Two small servo motors in a robot's forearm need a common mount; 3,000 arms a year take one each. The mount stands on a flat wall at y = -36 in a bay 103 mm high, and must end short of gears that begin at x = 433.5. The motors bolt to its x = 420 side with their axes along x at y = -63, z = ±25.5. Each has a 30 mm pilot, a 50 mm square flange and four M4 screws on a 58 mm circle. Their pinions mesh with wheels on fixed shafts 20 mm away, at y = -81.1, z = ±17. The 20° teeth have only 0.04 mm of play, so the mount must be adjustable at assembly and then stay put. From behind the wall, at x = 426, come two M5 screws at z = ±25.5 and two 6 mm dowels at z = ±38. Peak motor torque is 1.7 N m.

Position matters more than strength here: 1.7 N m on a pinion of 8.5 mm pitch radius is only 200 N. A 12 mm plate of 6061-T6, sawn from flat bar and milled, is stiff enough and needs no casting tool.

The foot is milled first and serves as the datum for both 30 mm pilot bores, which fixes the motors' height over it. The plate is 101 mm wide in the 103 mm bay, so its sides stay clear of the forearm and it can slide while the gears are set. The M5 screws then clamp it, and the two dowel holes are reamed to hold the setting.

Sliding alone cannot set both meshes. A shift of 0.1 mm along z opens one pair of centres by 0.1 × 8.5 / 20 = 0.04 mm and closes the other by as much, so it only evens them out. The rest depends on the motors' height, which a plate straight on the wall could not adjust: centres 0.04 / (2 × tan 20°) = 0.055 mm too close take up all the play, and 0.06 mm of height does that. So the bores' centres stand only 26.8 mm over the foot, 0.2 mm less than over the wall. A shim of 0.1 to 0.3 mm, chosen in steps of 0.02 mm and with clearance holes for the screws and dowels, goes under it at assembly, and makes up for 0.1 mm of error either way. The model below has its foot at y = -36.2, where the middle shim of 0.2 mm puts it.

The M5 threads are only 8 mm deep, because the pilot bores begin 11.8 mm above the foot. The dowels stand further out, where the round bores curve away from the foot and leave room for 10 mm of pin.

The model, in CadQuery:

```python
"""Motor plate."""

import math
import cadquery as cq

LEAD_IN = 0.5
PITCH = 0.8  # M5
PILOT, BOLT_CIRCLE, BOLT = 30, 58, 4
FLOOR, BAY, PLATE = -36, 51.5, (420, 432)
WRIST_MOTORS = [(-63, side * 25.5) for side in (1, -1)]
POINT = math.tan(math.radians(20))


def motor_bolts(centre):
    reach = BOLT_CIRCLE / 2 * math.cos(math.radians(45))
    return [(centre[0] + u * reach, centre[1] + v * reach) for u in (1, -1) for v in (1, -1)]


def spun(points):
    """A cutter about the Y axis, from its half section."""
    return cq.Workplane("XY").polyline(points).close().revolve(360, (0, 0, 0), (0, 1, 0))


def reamed(d, depth):
    r = d / 2
    return spun([(0, 1), (r, 1), (r, -depth), (r - 0.1, -depth), (r - 0.1, -depth - 1), (0, -depth - 1 - r * POINT)])


def tapped(thread, depth, pitch):
    r, core, deep = thread / 2, (thread - pitch) / 2, depth + 2.5 * pitch
    return spun([(0, 1), (r, 1), (r, -depth), (core, -depth), (core, -deep), (0, -deep - core * POINT)])


PLATE_SCREWS = [(sum(PLATE) / 2, z) for _, z in WRIST_MOTORS]
PLATE_DOWELS, PULL_DOWEL = [(sum(PLATE) / 2, z) for z in (38, -38)], (6, 16, 10)  # they set both wrist meshes; diameter, length, how far it goes into the plate
PLATE_SHIM = 0.2  # the middle one of its set, 0.1 to 0.3; it sets the motors' height over the wall
PLATE_FOOT = FLOOR - PLATE_SHIM
PLATE_BOTTOM = FLOOR - 54  # as sawn; only its dowels and the shim under its milled foot touch the forearm

plate = cq.Workplane("XY", origin=(PLATE[0], PLATE_BOTTOM, -BAY + 1)).box(
    PLATE[1] - PLATE[0], PLATE_FOOT - PLATE_BOTTOM, 2 * (BAY - 1), centered=False
)

# dowels
for x, z in PLATE_DOWELS:
    plate = plate.cut(reamed(PULL_DOWEL[0], PULL_DOWEL[2] + 0.5).translate((x, PLATE_FOOT, z)))

# motor pilots, with a lead-in
motor_side = cq.Workplane("YZ", origin=(PLATE[0], 0, 0))
thickness = PLATE[1] - PLATE[0]
plate = plate.cut(motor_side.pushPoints(WRIST_MOTORS).circle(PILOT / 2).extrude(thickness + 1))
plate = plate.faces("<X").edges(cq.selectors.RadiusNthSelector(-1)).chamfer(LEAD_IN)

# motor screws
screws = [p for centre in WRIST_MOTORS for p in motor_bolts(centre)]
plate = plate.cut(
    cq.Workplane("YZ", origin=(PLATE[0] - 1, 0, 0)).pushPoints(screws).circle(BOLT / 2).extrude(thickness + 2)
)

# forearm screws
for x, z in PLATE_SCREWS:
    plate = plate.cut(tapped(5, 8, PITCH).translate((x, PLATE_FOOT, z)))

result = plate
```
